Inside the end cover of a twin-piston air actuator, this part closes both cylinder bores and roofs two air ducts. 6,000 a year. Datum: centre of the body's end face, y across, h up.

- Bores 25 mm at (±20, 0), each sealed by an O-ring of 22.5 × 1.5 mm working radially.
- Air holes at (±20, 0) and at (±31.5, 13), fed by 2.5 mm ducts. A rubber bead in the cover seals the ducts against the plate; O-rings of 3 × 1.5 mm, in seats 6.2 mm wide and 1.1 mm deep in the body's face, seal round the holes at (±31.5, 13).
- Cover pocket 2.9 mm deep: radii 14.3 about the bores and 4.5 about the passages, 4 mm hollows between, straight above and below, with an 8.6 mm wide tongue round the top screw at (0, 13), the pocket's corners at its root rounded to 3.5 mm. It must stand 0.1 mm proud for clamping.
- M2.5 screw at (0, −2.8).
- Piston ends come close: a 12 mm stub to 3.0 mm from the face, a 17.8 mm clip to 4.9 mm, a 24 mm washer to 5.8 mm.
- It also centres the cover on the bores. Proof pressure 1.5 MPa.

A flat plate would seal the ducts but leave nothing to centre the cover or carry radial rings. Two cups do both. They are 24.9 mm in diameter and reach 5 mm into the bores, which leaves 0.8 mm to the nearest washer. Their hollows, 19 mm at the mouth, let the stub and clip enter.

Milling this shape would turn most of an 8 mm plate into chips, so it is die-cast in A380. The outline has 2° of draft and the hollows 5°. Ring grooves, diameters, holes and the flat face round the cups are then machined from the cup side only. The face needs its cut because a casting's thickness easily strays by 0.1 mm, all that the plate stands proud; it is finished to 3.00 ± 0.03 mm from the duct side. The duct side and the hollows keep their dense cast skin, because pressure from one circuit stands against the other across this 3 mm wall.

Each groove is 22.8 mm in diameter, leaving 1.1 mm for the 1.5 mm cord: 27% squeeze. About 2 mm of cup wall remains behind it. A 0.2 mm gap lets the plate drop into its pocket. With the cups' 0.05 mm of play in the bores, the cover is thus centred to about 0.25 mm, which the air holes and ducts allow.

CAD program (build123d, mm):

```python
"""Air plate. Roofs the ducts and closes the bores; its cups carry their O-rings and locate the port cover.

X is the brief's y and Y its h; z = 0 is the body's end face, and the cups point to -Z.
"""

from math import radians, tan
from build123d import *

SIDES = (-1, 1)
DOWN = (Align.CENTER, Align.CENTER, Align.MAX)
HEIGHT = 37
MID = HEIGHT / 2
BORE_Y = 20
BORE_D = 25  # H7, measured over the bore's hard coat
BORES = [(side * BORE_Y, 0) for side in SIDES]
SPIGOT_D = BORE_D - 0.1  # the cups, which centre the plate in the bores
SCREW_EDGE = 5.5
PASSAGE_Y, PASSAGE_H = 31.5, 13
PASSAGES = [(side * PASSAGE_Y, PASSAGE_H) for side in SIDES]
FEED_D = 2.5
PLATE_GLAND = 1.1
SPIGOT_CHAMFER = 0.5
PLATE_T, PLATE_GAP, PLATE_DRAFT, PLATE_NOTCH_W, PLATE_CORNER_R = 3, 0.2, 2, 8.6, 3.5
CUP_H, CUP_BORE, CUP_DRAFT, CUP_FILLET = 5, 19, 5, 1
CUP_GROOVE_D = BORE_D - 2 * PLATE_GLAND
CUP_GROOVE_AT = 1.5
CUP_GROOVE_W = 2
LOW_DUCT_R = 9.8
LOW_DUCT_WRAP = 111
POCKET_MARGIN = 4.5
PLATE_SCREW = (0, -2.8)
PLATE_HOLE = 2.9


def duct_wrap():
    """The lower duct's way round the air hole at (20, 0) and up to the passage at (31.5, 13)."""
    with BuildLine() as way:
        bend = CenterArc(BORES[1], LOW_DUCT_R, -90, LOW_DUCT_WRAP)
        TangentArc(bend @ 1, PASSAGES[1], tangent=bend % 1)
    return way.line


def plate_outline(gap):
    """The port cover's pocket, or with a gap the plate that lies in it."""
    with BuildSketch() as outline:
        with BuildLine():
            add(duct_wrap())
            mirror(about=Plane.YZ)
            Line((-BORE_Y, -LOW_DUCT_R), (BORE_Y, -LOW_DUCT_R))
            Line(*PASSAGES)
        make_face()
        offset(amount=POCKET_MARGIN - gap)
        with Locations((0, MID)):
            SlotCenterToCenter(2 * SCREW_EDGE, PLATE_NOTCH_W + 2 * gap, rotation=90, mode=Mode.SUBTRACT)
        fillet(outline.vertices().group_by(Axis.Y)[-1].filter_by(lambda v: abs(v.X) < PLATE_NOTCH_W), PLATE_CORNER_R - gap)
    return outline.sketch


def cup_hollow():
    """The cored hollow of a plate's cup, which clears the piston's stub; its floor lies on z = 0."""
    with BuildPart() as hollow:
        Cone(CUP_BORE / 2, CUP_BORE / 2 - CUP_H * tan(radians(CUP_DRAFT)), CUP_H, align=DOWN)
        fillet(hollow.edges().group_by(Axis.Z)[-1], CUP_FILLET)
    return hollow.part


with BuildPart() as plate:
    with BuildSketch(Plane.XY.offset(PLATE_T)):
        add(plate_outline(PLATE_GAP))
    extrude(amount=-PLATE_T, taper=PLATE_DRAFT)
    with Locations(*BORES):
        Cylinder(SPIGOT_D / 2, CUP_H, align=DOWN)
    chamfer(plate.edges().group_by(Axis.Z)[0], SPIGOT_CHAMFER)
    with BuildSketch(Plane.XY.offset(-CUP_GROOVE_AT)):
        with Locations(*BORES):
            Circle(BORE_D / 2)
            Circle(CUP_GROOVE_D / 2, mode=Mode.SUBTRACT)
    extrude(amount=-CUP_GROOVE_W, mode=Mode.SUBTRACT)
    with Locations(*BORES):
        add(cup_hollow(), mode=Mode.SUBTRACT)
    with Locations(*BORES, *PASSAGES):
        Hole(FEED_D / 2)
    with Locations(PLATE_SCREW):
        Hole(PLATE_HOLE / 2)

result = plate.part
```
